A standing wheelchair needs a back cushion that supports the trunk both seated and raised, leaning back 22 degrees. The user may push against it with 600 N. The arms must stay free to reach forward and sideways.

Measure up the backrest's centre line from its lowest screw. A stiff board of 250 x 342 x 12 mm with 20 mm corners, centred at 220 mm, carries the cushion from behind and lies inside it. A 1 mm cover of PVC-coated stretch fabric goes round everything, in two halves: a front one and an under cover behind, which lap by 10 mm at the cushion's widest line. The armrest brackets can come as close as 413 mm to each other, beside the cushion. The soft pads on the armrests can come as close as 381 mm, and pass the cushion's sides when the arms swing up. The seat cushion's top is level with the datum. People sit in it for hours, in summer too, and it is used outdoors. 150 a year.

Hours of sitting ask for soft depth and some air, so this is one moulded foam body, 78 thick. It starts 35 up, clear of the seat, and ends near 530. It is about 388 wide, 390 with its cover, which passes between the armrest brackets, and narrows to under 190 at the shoulders to free the arms. At the arms' narrowest setting their pads rub its sides by up to 5 each as they swing up; the foam gives.

A recess in its back, 253 x 345 and 12 deep, takes the board with 1.5 to spare all round at its mouth and 0.9 at its floor, as its walls taper by 3 degrees. Over the board 600 N spreads to about 7 kPa, and at least 56 of foam remains in front of it.

Down the middle runs a sunk panel 160 wide with five cross rolls, about 51 apart. The grooves between them hold a little air behind the user, but they end blind at the panel's sides, so none flows through; for that they would have to run out to the cushion's edges. The front edge has a radius of 25, and the sides taper both ways from their widest line, so the foam leaves a two-part mould easily.

The model, in CadQuery:

```python
"""Back cushion, lying on its back: x across, y up the backrest from its lowest screw, z forward from the back of the cover."""

import math
import cadquery as cq

INCH = 25.4
BOARD_T, RIB_PITCH = 12, 2 * INCH
BACK_BELLY = (12, 30)
COVER_T, LAP = 1, 10
BACK_BOARD = (250, 342, 220)


def mirrored(half):
    """A whole outline from its half on +x."""
    return [*half, *[(-c[0], *c[1:]) for c in reversed(half)]]


def outline(corners, z):
    """A polygon of corners (x, y, radius) at height z."""
    points = [cq.Vector(c[0], c[1]) for c in corners]
    w = cq.Workplane("XY", origin=(0, 0, z))
    for k, (p, c) in enumerate(zip(points, corners)):
        a = (points[k - 1] - p).normalized()
        b = (points[(k + 1) % len(points)] - p).normalized()
        half = math.acos(a.dot(b)) / 2
        leg = c[2] / math.tan(half)
        start, end = p + a * leg, p + b * leg
        middle = p + (a + b).normalized() * (c[2] / math.sin(half) - c[2])
        w = w.lineTo(start.x, start.y) if k else w.moveTo(start.x, start.y)
        w = w.threePointArc((middle.x, middle.y), (end.x, end.y))
    return w.close()


BACK_SHAPE = (mirrored([(188, 34, 55), (196, 362, 110), (94, 532, 55)]), BACK_BELLY, 80, 26, [351 + k * RIB_PITCH for k in range(-5, 1)], 80)


def crown(shape, inset):
    """A cushion above the lap, with rolls between grooves across a sunk panel; inset gives the foam under the cover."""
    corners, belly, top, edge, grooves, panel = shape
    top, panel = top - inset, panel + 0.65 * inset
    grooves = [grooves[0] - 0.6 * inset, *grooves[1:-1], grooves[-1] + 0.6 * inset]
    lap_top = belly[0] + LAP

    body = (
        outline(corners, lap_top)
        .offset2D(-inset)
        .extrude(top - lap_top, taper=5)
        .faces(">Z")
        .edges()
        .fillet(edge - inset)
    )

    rolls = cq.Workplane("YZ", origin=(-panel - 10, 0, 0)).moveTo(grooves[0], top - 10)
    for a, b in zip(grooves, grooves[1:]):
        rolls = rolls.threePointArc(((a + b) / 2, top - 3), (b, top - 10))
    rolls = (
        rolls.lineTo(grooves[-1] + 8, top + 5)
        .lineTo(grooves[0] - 8, top + 5)
        .close()
        .extrude(2 * (panel + 10))
        .edges("|X")
        .edges("<Z")
        .fillet(2 + inset)
    )
    sides = (
        cq.Workplane("XZ")
        .polyline(mirrored([(panel - 4, top - 12), (panel + 4, top + 6)]))
        .close()
        .extrude(1000, both=True)
    )
    return body.cut(rolls.intersect(sides))


def tray(shape, floor):
    """A cushion from the top of the lap down to z = floor: the outside of the under cover at 0, the foam at COVER_T."""
    corners, (belly, taper) = shape[:2]
    knee = belly + floor * math.tan(math.radians(taper / 2))
    lap_top, inset = belly + LAP, COVER_T + floor
    knee_inset = inset + (lap_top - knee) * math.tan(math.radians(1))

    lap = outline(corners, lap_top).offset2D(-inset).extrude(knee - lap_top, taper=1)
    bottom = outline(corners, knee).offset2D(-knee_inset).extrude(floor - knee, taper=taper)
    return lap.union(bottom)


shape = BACK_SHAPE
board_size = BACK_BOARD

# recess for the board
recess = (
    cq.Workplane("XY", origin=(0, board_size[2], COVER_T))
    .sketch()
    .rect(board_size[0] + 3, board_size[1] + 3)
    .vertices()
    .fillet(21)
    .finalize()
    .extrude(BOARD_T, taper=3)
)

result = crown(shape, COVER_T).union(tray(shape, COVER_T)).cut(recess)
```
